A toy drone's arm clicks open and shut because a wave washer presses a ring down on two teeth. This part is the washer's upper seat, inside the arm's hollow root. Datum: the pivot axis.

Requirements:
- The root's bore is 12.8 mm across and turns round the part, which stands still.
- The washer has three waves, and is 12.6 mm outside and 10 mm inside. It pushes up with 9 N at rest and 19 N over a tooth.
- Two posts, 3 mm across, stand at y = ±2.8 mm, drilled for 1.4 x 6 mm screws with 2.7 mm heads. The screws need at least 4 mm in the posts.
- Two motor leads of 0.8 mm rise through the middle. Their plug, 6.8 x 4.6 mm, is already crimped on.
- Dry use; 800,000 a year.

The disc must carry 19 N at its rim from two screws near its middle, and let wires through between them. A flat 1.2 mm disc does it, moulded in acetal, which slides well if the turning bore touches it.

It is 12.5 mm across, 0.15 mm clear of the bore all round, so the washer's ring bears on it over nearly its full width. The 1.5 mm holes fit the screws closely and centre it.

The leads rise through a slot of 7 x 2.2 mm. The plug cannot pass that slot, and a larger one would cut into the screw holes. A 1 mm slit therefore runs out to the rim, and the leads are laid in sideways, one after the other.

The slit leaves two prongs. A washer crest on one of them puts 36 N mm on 3.65 mm of width: 36 / (3.65 x 1.2² / 6) = 41 MPa, below acetal's yield near 60 MPa.

The part in build123d (millimetres):

```python
"""Pivot disc. Screwed to the two posts, which stand on the y axis; its rim is the seat of the wave washer."""

from build123d import *

SMALL_CLEAR = 1.6
POST_PITCH = 2.8
DISC_T = 1.2
DISC_R = 6.25

with BuildPart() as disc:
    with BuildSketch():
        Circle(DISC_R)
        SlotOverall(7, 2.2, mode=Mode.SUBTRACT)  # the motor's leads rise through it
        Rectangle(DISC_R + 1, 1, align=(Align.MIN, Align.CENTER), mode=Mode.SUBTRACT)  # and are laid in here
        with PolarLocations(POST_PITCH, 2, 90):
            Circle(SMALL_CLEAR / 2 - 0.05, mode=Mode.SUBTRACT)
    extrude(amount=DISC_T)

result = disc.part
```
